A transformer's oil expands into a drum beyond the tank, by way of a gas relay. This pipe is the last stretch, from the relay's shut-off valve up into the drum.
- Datum: the lowest point of the drum's inside, under its axis. The drum's wall is 3 thick, and its hole there suits a 60.3 tube.
- The other end meets the back of a flange with a 50 bore. Its centre is 170 toward the tank and 140 below the datum.
- The relay line rises 2° toward the drum. The pipe must carry on that rise with no high spot where gas could stay.
- Water and sludge settle on the drum's floor. They must not run down to the relay, so the oil should enter at least 25 above the floor.
- An internal fault drives a surge of oil through; the bore must nowhere be under 50.
- Up to 0.55 bar, outdoors, -25 to 40 °C.
- Quantity: 200 a year.

One bent tube does this without a joint between flange and drum. I take 60.3 x 3.2 steel tube: it fits the drum's hole, and its 53.9 bore is wider than the flange's 50. S235 welds at both ends.

The bend turns 88°, not 90°. The lower leg then follows the line's 2° rise, and from there the pipe only climbs, so gas cannot collect in it.

The centre-line radius is 140, about 2.3 times the tube's diameter. The tube is bent over a mandrel, which keeps the bore round for the surge.

The upper leg has 30 of straight tube above the bend. All of it stands inside the drum, so the mouth is about 30 above the floor and sludge stays behind. The bend starts at the drum's wall, where the tube is still upright and fits a round hole. At the flange about 35 is straight, so the tube's end meets it square.

The model, in OpenSCAD:

```openscad
// Drop pipe. Its mouth stands above the drum's floor, so that sludge stays behind.
// The origin is the middle of the mouth, 30.6 above the datum on the drum's floor; y runs toward the tank, z up.

$fn = 96;

DN50 = 60.3;
PIPE_WALL = 3.2;
RELAY_RISE = 2;  // degrees, toward the drum, so that gas runs up into it
DROP_R = 140;
DROP_FALL = 165;
DROP_RUN = 170;

eps = 0.1;
bend = 90 - RELAY_RISE;
bend_steps = 88;
bend_z = DROP_R * tan(bend / 2) - DROP_FALL;  // where the bend begins

function polar(r, angle) = [r * cos(angle), r * sin(angle)];

// A round bar along the pipe's path, longer by extra at both ends
module bar(d, extra = 0) {
    end = polar(DROP_RUN + extra, RELAY_RISE);

    // Each station: y, z and the angle turned from straight down
    stations = [
        [0, extra, 0],
        for (i = [0:bend_steps])
            let (a = bend * i / bend_steps)
            [DROP_R * (1 - cos(a)), bend_z - DROP_R * sin(a), a],
        [end[0], -DROP_FALL - end[1], bend]
    ];
    n = $fn;
    last = len(stations) - 1;

    polyhedron(
        points = [
            for (s = stations, j = [0:n - 1])
                let (q = polar(d / 2, 360 * j / n))
                [q[0], s[0] + q[1] * cos(s[2]), s[1] + q[1] * sin(s[2])]
        ],
        faces = [
            [for (j = [n - 1:-1:0]) j],
            for (i = [0:last - 1], j = [0:n - 1])
                let (k = (j + 1) % n)
                [i * n + j, i * n + k, (i + 1) * n + k, (i + 1) * n + j],
            [for (j = [0:n - 1]) last * n + j]
        ],
        convexity = 4
    );
}

difference() {
    bar(DN50);
    bar(DN50 - 2 * PIPE_WALL, eps);
}
```
